Hire wheelchairs go out in the rain, and the right rear tyre would throw water at the rider's sleeve and at the arm above it. Design the fender, 3,000 a year.

- Datum: the wheel's axis, and the flat outer face of the frame's leg, which the fender is screwed to.
- Tyre: 305 across and 60 wide; its middle lies 35 outside that face.
- Two M5 threads in the leg, at radius 188, at 66° and 76° up from straight ahead.
- Cover the top of the tyre from about 40° to 100°.
- The tyre must slide off outwards with the fender in place.
- It gets kicked and scraped in van loading, and should bend rather than break.

Knocks and cheap replacement point to polypropylene, moulded 2.5 mm thick and left unpainted. The band starts at an inner radius of 177.5 mm on the leg's face and curves in to 161.5 mm at its outer lip, 64 mm out. The tyre's radius is 152.5, so it still passes under the lip with 9 mm to spare when it is changed.

Because the band only closes in towards the outside, the core pulls straight out on the leg's side, with no slide. The two ends lean slightly for the same pull, and the outer corners are rounded so that they don't catch clothes.

A flange along 20° of the arc stands outwards to radius 197 and lies flat on the leg. Its two 5.5 mm holes give the M5 screws some room.

CAD program (CadQuery, mm):

```python
"""Right rear fender.

X runs forward, Y up and Z outward from the chair's middle plane. The wheel's axis runs along Z through X = 0, Y = 152.5; the leg's outer face is at Z = 251.
"""

import math
import cadquery as cq


def polar(r, angle, about=(0, 0)):
    return about[0] + r * math.cos(math.radians(angle)), about[1] + r * math.sin(math.radians(angle))


def both_sides(half):
    """An outline from its half at y < 0, given toward +x."""
    return half + [(p[0], -p[1], *p[2:]) for p in reversed(half)]


SKIN = 2.5  # mouldings
WHEEL_R = 152.5
REAR_AXLE = (0, WHEEL_R)
LEG_OUT = 251
REAR_FENDER_ARC, REAR_FENDER_HALF, REAR_FENDER_SCREWS = (40, 100), 90, [polar(188, a, REAR_AXLE) for a in (66, 76)]


def outline(points):
    """A closed outline through points of (x, y) or (x, y, corner radius)."""
    sketch = cq.Sketch().polygon([p[:2] for p in points + points[:1]])
    for x, y, *r in points:
        if r and r[0]:
            corner = cq.selectors.NearestToPointSelector((x, y, 0))
            sketch = sketch.reset().vertices(corner).fillet(r[0])
    return sketch.reset()


def turned(profile, start, end, about):
    """A profile of (radius, z) or (radius, z, corner radius) turned from start to end about the upright through about."""
    return (
        cq.Workplane("XZ")
        .placeSketch(outline(profile))
        .revolve(end - start, (0, 0), (0, 1))
        .rotate((0, 0, 0), (0, 0, 1), start)
        .translate((*about, 0))
    )


def handed(part, left):
    """Side pieces are drawn for the right side, with +Z outward; the left one is its mirror image."""
    return part.mirror("XY") if left else part


def fender_arc(band, arc, about, foot):
    """The band turned through the arc; its ends lean in from the height foot."""
    start, end = arc
    solid = turned(band, start, end, about)
    for angle in (start - 90, end + 90):
        plane = cq.Plane(origin=(*about, foot), normal=(*polar(1, angle), 0.07))
        solid = solid.cut(cq.Workplane(plane).rect(500, 500).extrude(100))
    return solid


def rear_fender_band():
    w = LEG_OUT
    return [(177.5, w), (174, w + 32, 90), (161.5, w + 64, 0.8), (164, w + 64.5, 0.8), (176.5, w + 32.5, 92), (180, w)]


left = False

fender = fender_arc(rear_fender_band(), REAR_FENDER_ARC, REAR_AXLE, LEG_OUT)

# round corners
side_view = cq.Plane(
    origin=(*REAR_AXLE, 0),
    xDir=(0, 0, 1),
    normal=(*polar(1, sum(REAR_FENDER_ARC) / 2), 0),
)
corners = both_sides([(LEG_OUT - 1, -REAR_FENDER_HALF - 2, 0), (LEG_OUT + 66, 7 - REAR_FENDER_HALF, 34)])
fender = fender.intersect(cq.Workplane(side_view).placeSketch(outline(corners)).extrude(200))

flange = [(178.5, LEG_OUT), (197, LEG_OUT), (197, LEG_OUT + SKIN, 1), (178.5, LEG_OUT + SKIN)]
fender = fender.union(turned(flange, 61, 81, REAR_AXLE))

fender = fender.cut(
    cq.Workplane("XY", origin=(0, 0, LEG_OUT))
    .pushPoints(REAR_FENDER_SCREWS)
    .circle(5.5 / 2)
    .extrude(SKIN)
)

result = handed(fender, left)
```
